Ahead of a floor robot's hinged lid, a fixed panel completes the round top and carries the touch keys. Datum: floor under the body's centre, x forward, z up; mm.
- Lid: front edge at x 62, top z 78, radius 154; the panel continues it.
- Deck: top at z 73. Six wells, 5.6 across, with floors at z 70 and 2.5 holes for 2.2 x 6.5 thread-forming screws from below, at (66, ±67.2), (66, ±96.8), (136, ±42).
- Hinge pins: 3 across and 30 long, centred at x 72, z 71, y ±82. The lid's arms, 20 wide, hold their middles; their ends lie in open-topped cradles 3.2 wide. The pins must not lift out.
- Opened fully, the lid's two arms push up at x 62.5, z 73, y ±82. A 9.5 N push on the lid's edge, 226 from the pins, acts there at a lever of 9.7: about 110 N an arm.
- Touch window: 41 x 18 x 1.1, round ends, centred at x 117.5.
- Touch board: top at z 71, holes at y ±13.5.
- Visible gloss surface; 60,000 a year.

The 110 N at each lid stop shapes the underside. A flange 1.9 mm thick runs along the seam and reaches down to z 73, where the arms land. Two screw bosses flank each stop, 14.8 mm to either side, so each takes about half the push.

The panel is one gloss ABS moulding, 3 mm thick with a bevelled rim. It starts at x 62.5, which leaves 0.5 mm to the lid. An arc-shaped rib near the rim stands on the deck and supports the panel under a pressing hand.

Small keepers end 0.1 mm above the hinge pins and shut them into their cradles. The window lies in a seat 1 mm deep with 0.2 mm of room all round. The opening under it is 5 mm shorter and narrower than the window, which leaves a ledge for adhesive. Two posts carry the touch board at z 71.

Sink marks in the gloss face set the plate's thickness. Ribs and boss walls under it should be no thicker than about 60 per cent of the plate, but under a 2 mm plate the flange's 1.9 mm would be 95 per cent and the bosses' 1.6 mm would be 80. At 3 mm, with the underside at z 75, flange and boss walls come to 63 and 53 per cent, and 2 mm is left to the deck. The extra millimetre costs about 18 g of ABS and a longer cooling time. The pilots for the deck's screws run 1 mm into the plate, to z 76, so the screws don't bottom.

The four rear bosses merge with the flange. There 2.6 mm would stand between pilot and seam, 87 per cent of the plate. Notches 0.9 mm deep in the flange's seam side leave 1.7 mm, or 57 per cent. They end 1.8 mm short of where the arms land.

The model, in FreeCAD:

```python
"""Front panel."""

import FreeCAD as App
import Part
from FreeCAD import Vector
from math import radians, sqrt, tan

WALL = 2
DRAFT = 1
SMALL_PILOT = 1.75
SMALL_BOSS = 5
SIDES = (-1, 1)  # right, left
HEIGHT = 78
DECK_Z = 73
PLATE_R, PLATE_Z = 154, 75  # the lid has the same radius; a plate 3 thick keeps sink marks off the gloss face
BEVEL_W, BEVEL_H = 4.5, 1
SEAM_X, SEAM_GAP = 62, 0.5
TOUCH_X, TOUCH_L, TOUCH_W = 117.5, 41, 18
HINGE_X = 72
HINGE_Y = 82
HINGE_Z = 71
HINGE_W = 20
PANEL_SCREWS = [(x, side * y) for x, y in ((66, HINGE_Y - 14.8), (66, HINGE_Y + 14.8), (136, 42)) for side in SIDES]  # two flank each hinge's stop
PANEL_SEAT = 68
TOUCH_Z = 71
TOUCH_SCREW = 13.5


def lean(height, draft=DRAFT):
    return height * tan(radians(draft))


def pair(x, y):
    return [(x, side * y) for side in SIDES]


def block(x0, x1, y0, y1, z0, z1):
    """A straight block between these limits."""
    return Part.makeBox(x1 - x0, y1 - y0, z1 - z0, Vector(x0, y0, z0))


def pad(x0, x1, y0, y1, z0, z1):
    """A drafted block; its sizes hold at z0."""
    y0, y1 = min(y0, y1), max(y0, y1)
    wires = []
    for z, d in ((z0, 0), (z1, lean(abs(z1 - z0)))):
        corners = [(x0 + d, y0 + d), (x1 - d, y0 + d), (x1 - d, y1 - d), (x0 + d, y1 - d)]
        wires.append(Part.makePolygon([Vector(x, y, z) for x, y in corners + corners[:1]]))
    return Part.makeLoft(wires, True, True)


def slot(length, width, z0, z1):
    """A round-ended slot along x, centred on the touch panel."""
    r, c = width / 2, (length - width) / 2
    a, b = TOUCH_X - c, TOUCH_X + c
    wire = Part.Wire([
        Part.LineSegment(Vector(a, -r, z0), Vector(b, -r, z0)).toShape(),
        Part.Arc(Vector(b, -r, z0), Vector(b + r, 0, z0), Vector(b, r, z0)).toShape(),
        Part.LineSegment(Vector(b, r, z0), Vector(a, r, z0)).toShape(),
        Part.Arc(Vector(a, r, z0), Vector(a - r, 0, z0), Vector(a, -r, z0)).toShape(),
    ])
    return Part.Face(wire).extrude(Vector(0, 0, z1 - z0))


def post(places, d, z0, z1, draft=DRAFT):
    """Drafted round posts, d across at z0."""
    height, way = abs(z1 - z0), Vector(0, 0, 1 if z1 > z0 else -1)
    if draft:
        return [Part.makeCone(d / 2, d / 2 - lean(height, draft), height, Vector(x, y, z0), way) for x, y in places]
    return [Part.makeCylinder(d / 2, height, Vector(x, y, z0), way) for x, y in places]


def bore(places, d, z0, z1, lead):
    """Cores of holes that open at z0, with a lead-in there."""
    return post(places, d, z0, z1, 0) + post(places, d + 2 * lead, z0, z0 + (lead if z1 > z0 else -lead) * 1.2, 45)


def boss(part, places, z0, z1, depth):
    """Adds screw bosses from z0 to z1, cored from their top."""
    floor = z1 + (depth if z0 > z1 else -depth)
    return part.fuse(post(places, SMALL_BOSS, z0, z1)).cut(bore(places, SMALL_PILOT, z1, floor, 0.3))


def top_disc():
    points = [(0, PLATE_Z), (PLATE_R, PLATE_Z), (PLATE_R, HEIGHT - BEVEL_H), (PLATE_R - BEVEL_W, HEIGHT), (0, HEIGHT), (0, PLATE_Z)]
    profile = Part.Face(Part.makePolygon([Vector(-r, 0, z) for r, z in points]))
    return profile.revolve(Vector(0, 0, 0), Vector(0, 0, 1), 360)


def edge_rib(outer, inner, x, z0, z1):
    """The part of a ring in front of x."""
    yo, yi = sqrt(outer**2 - x**2), sqrt(inner**2 - x**2)
    wire = Part.Wire([
        Part.Arc(Vector(x, -yo, z0), Vector(outer, 0, z0), Vector(x, yo, z0)).toShape(),
        Part.LineSegment(Vector(x, yo, z0), Vector(x, yi, z0)).toShape(),
        Part.Arc(Vector(x, yi, z0), Vector(inner, 0, z0), Vector(x, -yi, z0)).toShape(),
        Part.LineSegment(Vector(x, -yi, z0), Vector(x, -yo, z0)).toShape(),
    ])
    return Part.Face(wire).extrude(Vector(0, 0, z1 - z0))


def make_front_panel():
    seam = SEAM_X + SEAM_GAP
    panel = top_disc().common(block(seam, 200, -200, 200, PLATE_Z - 10, HEIGHT + 10))
    seat = slot(TOUCH_L + 0.4, TOUCH_W + 0.4, HEIGHT - 1, HEIGHT + 1)
    opening = slot(TOUCH_L - 5, TOUCH_W - 5, PLATE_Z - 1, HEIGHT + 1)
    panel = panel.cut(seat).cut(opening)
    panel = boss(panel, PANEL_SCREWS, PLATE_Z, PANEL_SEAT + WALL, 6)  # these pilots run 1 into the plate
    panel = boss(panel, pair(TOUCH_X, TOUCH_SCREW), PLATE_Z, TOUCH_Z, 5.5)

    keepers = []
    for end in SIDES:  # keepers of the hinge pins
        y0, y1 = HINGE_Y + end * (HINGE_W / 2 + 2.2), HINGE_Y + end * (HINGE_W / 2 + 3.6)
        for side in SIDES:
            keepers.append(pad(HINGE_X - 1.3, HINGE_X + 1.3, side * y0, side * y1, PLATE_Z, HINGE_Z + 1.6))

    rib = edge_rib(149, 147.8, SEAM_X + 5, DECK_Z, PLATE_Z)  # stands on the deck
    flange = block(seam, seam + 1.9, -HINGE_Y - 22, HINGE_Y + 22, DECK_Z, PLATE_Z)  # the hinge arms stop on this flange
    # notches thin it where the rear bosses merge with it
    flange = flange.cut([block(seam - 1, seam + 0.9, y - 3, y + 3, DECK_Z - 1, PLATE_Z + 1) for _, y in PANEL_SCREWS[:4]])
    return panel.fuse(keepers + [rib, flange]).removeSplitter()


result = make_front_panel()
Part.show(result)
```
